- Case and feet of a geared drive, oil at 100 °C; 600 a year.
- Datum: output axis and rear flange face; stations run forward.
- Bed 115 below the axis; M12 fixings 135 apart, at 156 and -9.
- Output bearings: 75 x 16 at 148 to 164, 68 x 21 at 104 to 125; a 75 x 8 seal in front.
- Countershaft 70 away, 45° below, near side: bearings 52 x 15 at 102 to 117, 47 x 12 at 23 to 35; 52 mm cap in front, 30 x 6 cap behind at 10 to 16. It must press in and out.
- Wheels, fitted from above: 100 x 30 at 69 to 99; on the countershaft 96 x 30 at 35 to 65.
- Motor, 50 kg: 100 mm spigot, eight M8 on 150 from 22.5°; its 52 mm pinion reaches 61. Its 6 mm vent meets the case 58.5 above the axis.
- Cover 78 above the axis: M6 at ±23 and ±69, stations 63 and 114; breather in it at 103.
- DIN 472 rings, 75 and 52, each with a 0.5 shim, hold the front bearings.
- M8 lifting eye on top at 45. G1/8 plugs on the near side: level 32 below the axis at 101, drain 100 below at 39.
- Loads: 480 Nm; 5,650 N sideways at 221.

The case must keep two shafts parallel in hot oil, so I choose grey iron: it grows with the steel bearing rings, where aluminium would let them go loose. Sand casting gives the closed oil room with one core. Side walls are about 6 mm thick and the rear wall 11, or 20 at the flange that carries the motor.

The side load acts 65 mm ahead of the front bearing, and the bearing middles are 41.5 apart, so the nose takes 5,650 x 106.5 / 41.5 = 14.5 kN. Six ribs tie it to the front wall.

Each pair of bearing seats steps down towards the rear, 75 to 68 and 52 to 47, so all four are bored from the nose. A 120 x 37.5 mm opening in the top passes both wheels edge on. A 70 mm port admits the motor's pinion, and a 30 mm port behind the countershaft lets a press support or push it. Gutters and a 62 mm lip hold oil at the output bearings. Soles, top, nose and flange are cast with stock and machined.

The motor's flange, 87 mm in radius like the case's, hangs only 34 mm above the rear feet, so no M12 bolt long enough for a 26 mm foot goes in there from above. So I ask the bed's designer for M12 studs at -9, standing 37 mm out of it: 26 for the foot and 11 for a nut without a washer. The drive is lowered over them. Longer studs would keep the nuts out: on its way over the stud's end a nut reaches 22 mm above the foot, and at the nut's inner edge the flange is only 24 above it.

The lifting eye is far ahead of the drive's centre of mass, which the 50 kg motor draws behind the flange. Alone it would be pulled more than 45° askew, beyond what an eye bolt may take, so the drive is lifted with a second sling round the motor. A tag wired to the eye says so, and that the eye's own sling must stay within 45° of upright.

The part in CadQuery (millimetres):

```python
"""Gear housing.

z runs to the rear along the output axis, and the rear flange face lies at z = -64, so the brief's station s is at z = -64 - s. y points up, and the near side is -x.
"""

from math import atan2, cos, hypot, radians, sin, sqrt, tan
import cadquery as cq

AXIS_HEIGHT = 115
DRAFT = tan(radians(1))
STOCK = 2.5  # on the machined faces of castings
H6 = 0.01
SHIM = 0.5
TAP_DRILL = {3: 2.5, 4: 3.3, 5: 4.2, 6: 5, 8: 6.8, 12: 10.2, 9.73: 8.8, 13.16: 11.8}
PITCH = {3: 0.5, 4: 0.7, 5: 0.8, 6: 1, 8: 1.25, 12: 1.75, 9.73: 0.907, 13.16: 1.337}
G18 = 9.73
POINT = 0.5 / tan(radians(70))  # height of a 140 degree drill point, for each mm of diameter
CENTRES, COUNTER_ANGLE = 70, 225
COUNTER = (CENTRES * cos(radians(COUNTER_ANGLE)), CENTRES * sin(radians(COUNTER_ANGLE)))
NUP1009 = (45, 75, 16)
NCF3008 = (40, 68, 21)
B6205 = (25, 52, 15)
B6005 = (25, 47, 12)
NOSE_BEARING_AT = -228
ROLLER_AT = -189
COUNTER_FRONT_AT = -181
COUNTER_REAR_AT = -99
NOSE_SEAT, ROLLER_SEAT, PINION_SEAT, WHEEL_SEAT = (size[1] + H6 for size in (NUP1009, NCF3008, B6205, B6005))
COUNTER_FLOOR_AT, COUNTER_RELIEF = COUNTER_REAR_AT + B6005[2], (40, 1.5)
ANVIL_PORT = 30
BORE_RING = {52: (55, 2, 4.7), 75: (78, 2.5, 6.6), 80: (83.5, 2.5, 7)}
RING_PLAY = {1.75: 0.1, 2: 0.15, 2.5: 0.15}
SOLE, TOP = -AXIS_HEIGHT, 78
NOSE_AT, COLLAR_AT, CASE_FRONT_AT, PARTING_AT, CASE_REAR_AT, CASE_FLANGE_AT = -240, -212, -186, -106, -73, -64
NOSE_R, COLLAR_R, COLLAR_RISE, SCALLOP_R = 46, 64, 10, 27
COUNTER_BOSS_R, COUNTER_BOSS_AT = 32, -195
SPARE_BOSS = (40, 32, 3)  # the blind ring for a third stage's bore: outside, inside and height
CASE_FRONT = [(-78.5, 81, 2), (-78.5, 41, 20), (-84, 24, 20), (-84, -93, 8), (-70, -109, 8), (70, -109, 8), (84, -93, 8), (84, 24, 20), (78.5, 41, 20), (78.5, 81, 2)]
CASE_BULGE = [(-81, 81, 2), (-81, 43, 14), (-106, -8, 14), (-106, -75, 12), (-72, -109, 8), (72, -109, 8), (86, -93, 8), (86, 24, 20), (81, 41, 20), (81, 81, 2)]
CASE_NOTCHED = [(-51, 81, 3), (-81, 57, 3), *CASE_BULGE[1:-1], (81, 57, 3), (51, 81, 3)]
CASE_REAR = [(-34, 80, 12), (-66, 54, 12), (-75, 41, 14), (-84, 16, 14), (-84, -86, 12), (-64, -106, 8), (66, -106, 8), (80, -91, 8), (82, 18, 20), (75, 40, 20), (66, 54, 12), (34, 80, 12)]
ROOM_FRONT = [(-56, 60, 8), (-71, 43, 8), (-77.5, 22, 10), (-77.5, -91, 8), (-67, -102, 8), (67, -102, 8), (77.5, -91, 8), (77.5, 22, 10), (71, 43, 8), (56, 60, 8)]
ROOM_BULGE = [(-56, 60, 8), (-73, 43, 8), (-100, -10, 10), (-100, -73, 8), (-71, -102, 8), (67, -102, 8), (79, -91, 8), (79, 22, 10), (73, 43, 8), (56, 60, 8)]
ROOM_FRONT_AT, ROOM_REAR_AT, LIP_AT, LIP_BORE, PINION_PORT = -178, -84, -165, 62, 70
GUTTER_R, GUTTER_AT, GUTTER_DAM, OIL_WINDOW = 56, COLLAR_AT + 9, (14, 6), (16, 12)  # dam and window: height and length
OPENING_AT, OPENING = -152.25, (120, 37.5)
RAIL_IN, RAIL_OUT, RAIL_HIGH, RAIL_FRONT_AT, RAIL_REAR_AT = 48, 87.5, 26.5, -233, -38
FOOT_HOLES, FOOT_HOLE_D = [(x, z) for x in (-67.5, 67.5) for z in (-220, -55)], 13.5  # M12 fixings on 165 x 135; the rear ones are studs, under the motor's flange
FLANGE_R, FLANGE_SIDE, CASE_PILOT, CASE_PILOT_DEEP = 87, 82, 100, 7
STUD_CIRCLE = 150
STUD_DEEP = 12
STUDS = [(STUD_CIRCLE / 2 * cos(radians(a)), STUD_CIRCLE / 2 * sin(radians(a))) for a in (22.5 + 45 * k for k in range(8))]
VENT, VENT_D = (0, 58.5), 6  # passage from a plug in the motor's neck into the case
EYE_AT, LEVEL, DRAIN = -109, (-32, -165), (-100, -103)
EYE_BOSS, LEVEL_PAD, BREATHER_ROOM = (10, 54), (-75.5, 17, 23), 8  # inside the case: radius and underside; face, height and length; radius
LEVEL_SEAT, DRAIN_SEAT, PLUG_SPOT, DRAIN_DEEP = -82, -86, 16, 20
COVER_SCREWS = [(x, z) for x in (-69, -23, 23, 69) for z in (-178, -127)]
BREATHER = (0, -167)


class Round(float):
    """The radius of a profile's corner."""


def corners(profile):
    """A profile's points, with its chamfers cut."""
    points = []
    for k, (d, z, *edge) in enumerate(profile):
        if not edge or isinstance(edge[0], Round):
            points.append((d / 2, z))
            continue
        for other in (profile[k - 1], profile[(k + 1) % len(profile)]):
            dr, dz = (other[0] - d) / 2, other[1] - z
            points.append((d / 2 + dr * edge[0] / hypot(dr, dz), z + dz * edge[0] / hypot(dr, dz)))
    return points


def half_section(profile):
    points = corners(profile)
    sketch = cq.Sketch().polygon([*points, points[0]])
    for d, z, *edge in profile:
        if edge and isinstance(edge[0], Round):
            sketch = sketch.reset().vertices(cq.selectors.NearestToPointSelector((d / 2, z, 0))).fillet(float(edge[0]))
    return sketch.reset()


def turned(profile, angle=360):
    return cq.Workplane("XZ").placeSketch(half_section(profile)).revolve(angle, (0, 0, 0), (0, 1, 0))


def bore_groove(seat, start):
    d, thick, _ = BORE_RING[seat]
    end = start + thick + RING_PLAY[thick]
    return turned([(seat - 2, start), (d, start), (d, end), (seat - 2, end)])


def rounded(outline, z=0, grow=0):
    """The wire of an anticlockwise outline at z, grown all round."""
    arcs = []
    for k, (x, y, r) in enumerate(outline):
        here = cq.Vector(x, y, z)
        come = (here - cq.Vector(*outline[k - 1][:2], z)).normalized()
        go = (cq.Vector(*outline[(k + 1) % len(outline)][:2], z) - here).normalized()
        turn = atan2(come.cross(go).z, come.dot(go))
        side, out = (1 if turn > 0 else -1), cq.Vector(come.y + go.y, -come.x - go.x, 0).normalized()
        here, r = here + out * (grow / cos(turn / 2)), max(r + side * grow, 0.8)
        leg = r * tan(abs(turn) / 2)
        arcs.append((here - come * leg, here - out * (side * r * (1 / cos(turn / 2) - 1)), here + go * leg))
    return cq.Wire.assembleEdges([e for k, arc in enumerate(arcs) for e in (cq.Edge.makeLine(arcs[k - 1][2], arc[0]), cq.Edge.makeThreePointArc(*arc))])


def lofted(sections):
    """The solid with straight sides through a row of wires."""
    return cq.Workplane(obj=cq.Solid.makeLoft(sections, True))


def rectangle(x0, y0, x1, y1, r):
    return [(x0, y0, r), (x1, y0, r), (x1, y1, r), (x0, y1, r)]


def blend(a, b, share):
    return [tuple(p + (q - p) * share for p, q in zip(u, v)) for u, v in zip(a, b)]


def level(y):
    """The level plane at y, looking up; on it x is x, and y is minus z."""
    return cq.Plane((0, y, 0), (1, 0, 0), (0, 1, 0))


def mouth(x, y, z, out):
    """The mouth of a hole, with its z out of the metal."""
    return cq.Location(cq.Plane((x, y, z), normal=out))


def drilled(d, deep):
    return turned([(0, 0), (d, 0), (d, -deep), (0, -deep - POINT * d)])


def drill_depth(size, deep):
    return deep + 3 * PITCH[size]


def tapped(size, deep):
    core, full = TAP_DRILL[size], drill_depth(size, deep)
    return turned([(0, 0), (size, 0), (size, -deep), (core, -deep), (core, -full), (0, -full - POINT * core)])


def bored(d, deep):
    return cq.Workplane().circle(d / 2).extrude(-deep)


def led_in(d, deep, edge=0.5):
    """A bore with a chamfer at its mouth."""
    return turned([(0, 0), (d + 2 * edge, 0), (d, -edge), (d, -deep), (0, -deep)])


def flange_outline(z, grow=0, top=TOP):
    """The round flange that carries the motor, with its four flats."""
    r, x, y = FLANGE_R + grow, FLANGE_SIDE + grow, top + grow
    u, v, m = sqrt(r**2 - y**2), sqrt(r**2 - x**2), r * sqrt(0.5)
    return (
        cq.Workplane(origin=(0, 0, z))
        .moveTo(x, -v).lineTo(x, v).threePointArc((m, m), (u, y))
        .lineTo(-u, y).threePointArc((-m, m), (-x, v))
        .lineTo(-x, -v).threePointArc((-m, -m), (-u, -y))
        .lineTo(u, -y).threePointArc((m, -m), (x, -v))
        .wire().val()
    )


def case_section(outline, z, less=0):
    return rounded(outline, z, -abs(z - PARTING_AT) * DRAFT - less)


def rail_section(side, z, high=RAIL_HIGH, narrow=0):
    x0, x1 = sorted((side * (RAIL_IN + narrow), side * (RAIL_OUT - narrow)))
    return case_section([(x0, SOLE - 4, 3), (x1, SOLE - 4, 3), (x1, SOLE + high, 5), (x0, SOLE + high, 5)], z)


def housing_outside():
    """The gear housing as it leaves the sand, with its stock, before the core is taken out."""
    case = lofted([case_section(CASE_FRONT, -149), case_section(CASE_FRONT, CASE_FRONT_AT + 3), case_section(CASE_FRONT, CASE_FRONT_AT + 0.9, 0.9), case_section(CASE_FRONT, CASE_FRONT_AT, 3)])
    case = case.union(lofted([case_section(blend(CASE_FRONT, CASE_BULGE, share), z) for z, share in ((-149, 0), (-143, 0.13), (-132, 0.9), (-128, 1), (PARTING_AT, 1))]))
    case = case.union(lofted([case_section(blend(CASE_NOTCHED, CASE_REAR, share), z) for z, share in ((PARTING_AT, 0), (-89, 0), (-86, 0.04), (-83, 0.17), (CASE_REAR_AT, 1))]))
    case = case.union(lofted([flange_outline(-86, 0.4, TOP + 1.5), flange_outline(CASE_FLANGE_AT + STOCK, 0, TOP + 1.5)]))
    collar = turned([(0, CASE_FRONT_AT + 1), (2 * COLLAR_R + 7, CASE_FRONT_AT + 1), (2 * COLLAR_R + 1, CASE_FRONT_AT - 1.5, Round(4)), (2 * COLLAR_R, COLLAR_AT, Round(4)), (0, COLLAR_AT)])
    case = case.union(collar.translate((0, COLLAR_RISE, 0)))
    case = case.union(turned([(0, COLLAR_AT + 1), (2 * NOSE_R + 10, COLLAR_AT + 1), (2 * NOSE_R + 1, COLLAR_AT - 2, Round(5)), (2 * NOSE_R, NOSE_AT - STOCK), (0, NOSE_AT - STOCK)]))
    rib = lofted([rounded([(40, -foot, 1), (high, -3, 2.5), (high, 3, 2.5), (40, foot, 1)], z) for z, high, foot in ((CASE_FRONT_AT + 1, 76, 14), (NOSE_AT + 2, 52, 7))])
    for angle in (22.5, 67.5, 112.5, 157.5, 292.5, 337.5):  # nose ribs
        case = case.union(rib.rotate((0, 0, 0), (0, 0, 1), angle))
    counter_boss = turned([(0, 0), (2 * COUNTER_BOSS_R - 1, 0), (2 * COUNTER_BOSS_R, 16), (0, 16)])
    case = case.union(counter_boss.translate((*COUNTER, COUNTER_BOSS_AT)))
    outside, inside, high = SPARE_BOSS
    spare_boss = turned([(0, 1), (outside + 1, 1), (outside, -high, Round(1.2)), (inside, -high, Round(1.2)), (inside - 2, -1), (0, -1)])
    case = case.union(spare_boss.translate((-COUNTER[0], COUNTER[1], CASE_FRONT_AT)))
    for side in (-1, 1):
        case = case.union(lofted([rail_section(side, RAIL_FRONT_AT, RAIL_HIGH - 2, 6), rail_section(side, RAIL_FRONT_AT + 7), rail_section(side, PARTING_AT),
                                  rail_section(side, RAIL_REAR_AT - 10), rail_section(side, RAIL_REAR_AT, RAIL_HIGH - 2, 7)]))
        for wall, toe in ((CASE_FRONT_AT + 4, CASE_FRONT_AT - 12), (CASE_REAR_AT - 4, CASE_REAR_AT + 6)):  # gussets from the rails to the walls
            x0, x1 = sorted((side * 54, side * 80))
            case = case.union(lofted([rounded(rectangle(x0, SOLE + 14, x1, SOLE + 40, 4), wall), rounded(rectangle(x0 + 1, SOLE + 15, x1 - 1, SOLE + 24, 4), toe)]))
    return case


def housing_core():
    """The oil room with its cored bores."""
    core = lofted([rounded(ROOM_FRONT, ROOM_FRONT_AT, -3), rounded(ROOM_FRONT, ROOM_FRONT_AT + 3), rounded(ROOM_FRONT, -143), rounded(ROOM_BULGE, -125),
                   rounded(ROOM_BULGE, ROOM_REAR_AT - 6), rounded(ROOM_BULGE, ROOM_REAR_AT, -5)])
    core = core.union(turned([(0, ROOM_FRONT_AT + 1), (2 * GUTTER_R, ROOM_FRONT_AT + 1), (2 * GUTTER_R, GUTTER_AT, Round(4)), (0, GUTTER_AT)], 180))
    core = core.cut(turned([(0, COLLAR_AT), (88, COLLAR_AT), (84, LIP_AT, 2), (0, LIP_AT)]))
    core = core.cut(cq.Workplane(origin=(0, 0, ROOM_FRONT_AT - GUTTER_DAM[1])).box(2 * GUTTER_R + 2, *GUTTER_DAM, centered=(True, False, False)))
    core = core.union(cq.Workplane(origin=(0, 0, GUTTER_AT)).box(2 * GUTTER_R - 16, *OIL_WINDOW, centered=(True, False, False)))
    for start, end in ((COLLAR_AT, COUNTER_FRONT_AT + B6205[2]), (COUNTER_REAR_AT, ROOM_REAR_AT + 1)):
        core = core.cut(cq.Workplane(origin=(*COUNTER, start)).circle(COUNTER_BOSS_R + 2).extrude(end - start))
    opening = cq.Workplane(level(40)).center(0, -OPENING_AT).rect(*OPENING).extrude(TOP - 30).edges("|Y").fillet(8)
    breather_room = cq.Workplane(level(40)).center(BREATHER[0], -BREATHER[1]).circle(BREATHER_ROOM).extrude(TOP - 30)
    core = core.union(opening.union(breather_room))
    core = core.cut(cq.Workplane(level(EYE_BOSS[1])).center(0, -EYE_AT).circle(EYE_BOSS[0]).extrude(10))
    core = core.cut(cq.Workplane(origin=(LEVEL_PAD[0] - 10, LEVEL[0] + 1.5, LEVEL[1] - 1.5)).box(10, *LEVEL_PAD[1:], centered=(False, True, True)))
    core = core.union(turned([(0, NOSE_AT - 10), (NUP1009[1] - 5, NOSE_AT - 10), (NUP1009[1] - 5, NOSE_BEARING_AT + 13), (NCF3008[1] - 5, NOSE_BEARING_AT + 14),
                              (NCF3008[1] - 5, LIP_AT - 6), (LIP_BORE - 4, LIP_AT - 5), (LIP_BORE - 4, -150), (0, -150)]))
    core = core.union(cq.Workplane(origin=(0, 0, ROOM_REAR_AT - 15)).circle(PINION_PORT / 2).extrude(50))
    counter = cq.Workplane(origin=(*COUNTER, COUNTER_BOSS_AT))
    for r, length in ((SCALLOP_R, -55), (B6205[1] / 2 - STOCK, 40), (B6005[1] / 2 - STOCK, COUNTER_FLOOR_AT - 2 - COUNTER_BOSS_AT)):
        core = core.union(counter.circle(r).extrude(length, combine=False))
    return core


NOSE_GROOVE = bore_groove(NUP1009[1], NOSE_BEARING_AT - SHIM - 2.65)
COUNTER_GROOVE = bore_groove(B6205[1], COUNTER_FRONT_AT - SHIM - 2.15)
COUNTER_SEAT_END_AT, COVER_THREAD, EYE_THREAD, DRAIN_THREAD = COUNTER_FRONT_AT + B6205[2] + 2, 12, 15, 10
LEVEL_THREAD = LEVEL_PAD[0] - LEVEL_SEAT + 2

housing = housing_outside().cut(housing_core())
# soles, top and nose face
housing = housing.intersect(cq.Workplane(origin=(0, (TOP + SOLE) / 2, NOSE_AT)).box(250, TOP - SOLE, 250, centered=(True, True, False)))
# flange face and pilot
housing = housing.cut(cq.Workplane(origin=(0, 0, CASE_FLANGE_AT)).box(180, 166, 10, centered=(True, True, False)))
housing = housing.cut(turned([(0, CASE_FLANGE_AT), (CASE_PILOT + 1, CASE_FLANGE_AT), (CASE_PILOT, CASE_FLANGE_AT - 0.5), (CASE_PILOT, CASE_FLANGE_AT - CASE_PILOT_DEEP),
                              (0, CASE_FLANGE_AT - CASE_PILOT_DEEP)]))
housing = housing.cut(turned([(0, NOSE_AT), (NOSE_SEAT + 2, NOSE_AT), (NOSE_SEAT, NOSE_AT + 1), (NOSE_SEAT, NOSE_BEARING_AT + NUP1009[2]), (ROLLER_SEAT, NOSE_BEARING_AT + NUP1009[2]),
                              (ROLLER_SEAT, ROLLER_AT + NCF3008[2]), (LIP_BORE, ROLLER_AT + NCF3008[2]), (LIP_BORE, LIP_AT), (0, LIP_AT)]))
housing = housing.cut(NOSE_GROOVE)
counter_bore = turned([(0, COUNTER_BOSS_AT), (PINION_SEAT + 1, COUNTER_BOSS_AT), (PINION_SEAT, COUNTER_BOSS_AT + 0.5), (PINION_SEAT, COUNTER_SEAT_END_AT),
                       (WHEEL_SEAT, COUNTER_SEAT_END_AT), (WHEEL_SEAT, COUNTER_FLOOR_AT), (COUNTER_RELIEF[0], COUNTER_FLOOR_AT),
                       (COUNTER_RELIEF[0], COUNTER_FLOOR_AT + COUNTER_RELIEF[1]), (0, COUNTER_FLOOR_AT + COUNTER_RELIEF[1])]).union(COUNTER_GROOVE)
housing = housing.cut(counter_bore.translate((*COUNTER, 0)))
for hole, mouths in (
    (tapped(8, STUD_DEEP), [mouth(x, y, CASE_FLANGE_AT, (0, 0, 1)) for x, y in STUDS]),
    (bored(VENT_D, 28), [mouth(*VENT, CASE_FLANGE_AT, (0, 0, 1))]),
    (led_in(ANVIL_PORT, CASE_FLANGE_AT - COUNTER_FLOOR_AT), [mouth(*COUNTER, CASE_FLANGE_AT, (0, 0, 1))]),
    (tapped(6, COVER_THREAD), [mouth(x, TOP, z, (0, 1, 0)) for x, z in COVER_SCREWS]),
    (tapped(8, EYE_THREAD), [mouth(0, TOP, EYE_AT, (0, 1, 0))]),
    (bored(FOOT_HOLE_D, 30), [mouth(x, SOLE, z, (0, -1, 0)) for x, z in FOOT_HOLES]),
    (bored(PLUG_SPOT, 3), [mouth(LEVEL_SEAT - 3, *LEVEL, (-1, 0, 0)), mouth(DRAIN_SEAT - 3, *DRAIN, (-1, 0, 0))]),
    (bored(G18, LEVEL_THREAD), [mouth(LEVEL_SEAT, *LEVEL, (-1, 0, 0))]),
    (drilled(TAP_DRILL[G18], LEVEL_THREAD + 0.5), [mouth(LEVEL_SEAT, *LEVEL, (-1, 0, 0))]),
    (bored(G18, DRAIN_THREAD), [mouth(DRAIN_SEAT, *DRAIN, (-1, 0, 0))]),
    (drilled(TAP_DRILL[G18], DRAIN_DEEP), [mouth(DRAIN_SEAT, *DRAIN, (-1, 0, 0))]),
):
    housing = housing.cut(cq.Compound.makeCompound([hole.val().moved(place) for place in mouths]))

result = housing
```
